A hand knob turns this part to shift the anchor of a prosthesis's drive cord by 15 mm, and the setting must stay put under a pull of 306 N away from the knob. Take the outer face of the housing's bearing wall as zero, positive toward the knob: the wall is 3 mm thick with a 4 mm bore, a nylon washer of 9 × 4.3 × 0.8 mm lies on it in a 9.4 mm recess, the carriage has 9.5 mm of M4 thread and its rear face travels from -29 to -14 mm, and the knob has a 4 mm bore, 4.5 mm deep from +2.8 mm, with an M3 set screw at +5.5 mm. It gets sweaty, and 200 are needed yearly.

The pull of 306 N runs from the carriage through the thread to the bearing wall, so a collar of 8 × 2 mm outside the wall takes it on the nylon washer: 306 N over 36 mm² is 8.6 MPa.

The M4 thread rises at only about 3.6°, less than its friction angle in the carriage, so the cord cannot turn it back. It runs from -28.5 to -4.5 mm, which keeps at least 9 mm of the carriage's thread engaged over its travel, and a 3 mm pilot leads it in. A clip groove 0.3 mm inside the wall keeps the piece from being pushed out. The weakest section is the thread's 3.14 mm core, which carries 306 / 7.75 = 39 MPa.

The journal is 3.95 mm in the 4 mm bore. Under the set screw a flat 0.475 mm deep lets the knob drive without slipping. Stainless 303 stands sweat and turns well; the flat is milled afterwards.

CAD program (FreeCAD, mm):

```python
"""Spindle. Z points toward the knob; the outer face of the bearing wall, the brief's zero, lies at Z = 47.5."""

import FreeCAD as App
import Part
from FreeCAD import Vector

LEAD_IN, CHAMFER = 0.3, 0.5
ROOM_FRONT = 44.5
KNOB_L = 6
KNOB_BORE_L = 4.5
SPINDLE_D, SPINDLE_PLAY, SPINDLE_BACK, SPINDLE_FLAT = 4, 0.05, 19, 0.5
SPINDLE_PILOT_D, SPINDLE_PILOT_L = 3, 2  # leads the thread into the carriage
COLLAR_SEAT, SPINDLE_COLLAR = 47.5, (8, 2)
WASHER_T = 0.8
KNOB_BACK = COLLAR_SEAT + WASHER_T + SPINDLE_COLLAR[1]
SPINDLE_FLAT_BACK = KNOB_BACK + 1
CLIP_GROOVE_D = 3.2
CLIP_GROOVE_W = 0.7
CLIP_PLAY = 0.3
CLIP_BACK = ROOM_FRONT - CLIP_PLAY - CLIP_GROOVE_W
THREAD_FRONT = CLIP_BACK - 0.5


def rod(d, low, high):
    return Part.makeCylinder(d / 2, high - low, Vector(0, 0, low))


journal, collar_back, top = SPINDLE_D - SPINDLE_PLAY, KNOB_BACK - SPINDLE_COLLAR[1], KNOB_BACK + KNOB_BORE_L - LEAD_IN
shaft = rod(journal, THREAD_FRONT, top)
shaft = shaft.makeChamfer(CHAMFER, [e for e in shaft.Edges if e.CenterOfMass.z > top - 0.001])
spindle = rod(SPINDLE_D, SPINDLE_BACK, THREAD_FRONT).multiFuse([
    shaft,
    rod(SPINDLE_PILOT_D, SPINDLE_BACK - SPINDLE_PILOT_L, SPINDLE_BACK),
    rod(SPINDLE_COLLAR[0], collar_back, KNOB_BACK),
]).removeSplitter()

clip_front = CLIP_BACK + CLIP_GROOVE_W
groove = rod(2 * SPINDLE_D, CLIP_BACK, clip_front).cut(rod(CLIP_GROOVE_D, CLIP_BACK, clip_front))
spindle = spindle.cut(groove)

# the set screw's flat
flat = Part.makeBox(SPINDLE_D, SPINDLE_D, KNOB_L,
                    Vector(SPINDLE_D / 2 - SPINDLE_FLAT, -SPINDLE_D / 2, SPINDLE_FLAT_BACK))
spindle = spindle.cut(flat)

result = spindle.removeSplitter()
Part.show(result)
```
